- The arm that presses on the right rear tyre to park a wheelchair.
- Datum: its pivot axis, which runs across the chair, and the outer face of the fixed plate that the arm lies against.
- The pivot is a shoulder screw, 10 mm in diameter; its length will be made to suit.
- A link pushes the arm through a screw with an M6 shank, 29 mm below the pivot.
- The tyre is 32 mm wide, from 26.5 to 58.5 mm outboard of the plate (to the rider's right). About 62 mm below the pivot, its tread is 15 mm behind it.
- Released, the arm must clear the tread by 3 mm or more. It swings about 10 degrees.
- Allow 500 N from the tyre.
- Rain and grit; 10,000 a year.

The arm has to hang beside the plate, then reach out across the tyre. I stamp it from 5 mm S355, 22 mm wide, and bend it once into an L. It is painted black.

The foot lies 62 mm below the pivot and reaches 56 mm from the arm's middle, to the tyre's far edge. Its rear edge is 11 mm behind the pivot, about 4 mm off the tread. That edge presses into the tyre, so the foot bends in its stiff direction: 500 x 40 = 20 N·m on a 5 x 22 section is 50 MPa.

The same 20 N·m twists the arm, and that sets the thickness. At the link's hole, 15.8 mm of width remains and sees roughly 180 MPa in shear, against about 205 at yield.

The holes are 10.2 mm for the pivot, which turns, and 6.2 mm for the link's screw. The arm's top and the foot's end have 8 mm corners.

The model, in CadQuery:

```python
"""Lock shoe right.

The origin is on the pivot axis, in the middle of the arm's thickness, 2.5 mm outboard of the plate's outer face.
x runs to the rider's left, so the foot reaches toward -x; y runs rearward, z up.
"""

import cadquery as cq

PLAY = 0.2
SHOE_PIN = 29
SHOE_DROP = 62
LEVER_T = 5
SHOE_W = 22
PIVOT_D = 10


def make_lock_shoe_right():
    t = LEVER_T / 2
    shoe = (
        cq.Workplane("XZ")
        .polyline([
            (t, 12),
            (t, -SHOE_DROP - t),
            (-56, -SHOE_DROP - t),
            (-56, -SHOE_DROP + t),
            (-t, -SHOE_DROP + t),
            (-t, 12),
        ])
        .close()
        .extrude(SHOE_W / 2, both=True)
    )

    # the inside radius of the bend is one thickness
    shoe = shoe.edges(cq.selectors.NearestToPointSelector((-t, 0, -SHOE_DROP + t))).fillet(LEVER_T)
    shoe = shoe.edges(cq.selectors.NearestToPointSelector((t, 0, -SHOE_DROP - t))).fillet(2 * LEVER_T)

    shoe = shoe.edges("(|X and >Z) or (|Z and <X)").fillet(8)

    holes = (
        cq.Workplane("YZ")
        .circle((PIVOT_D + PLAY) / 2)
        .moveTo(0, -SHOE_PIN)
        .circle(3.1)
        .extrude(LEVER_T, both=True)
    )
    return shoe.cut(holes)


result = make_lock_shoe_right()
```
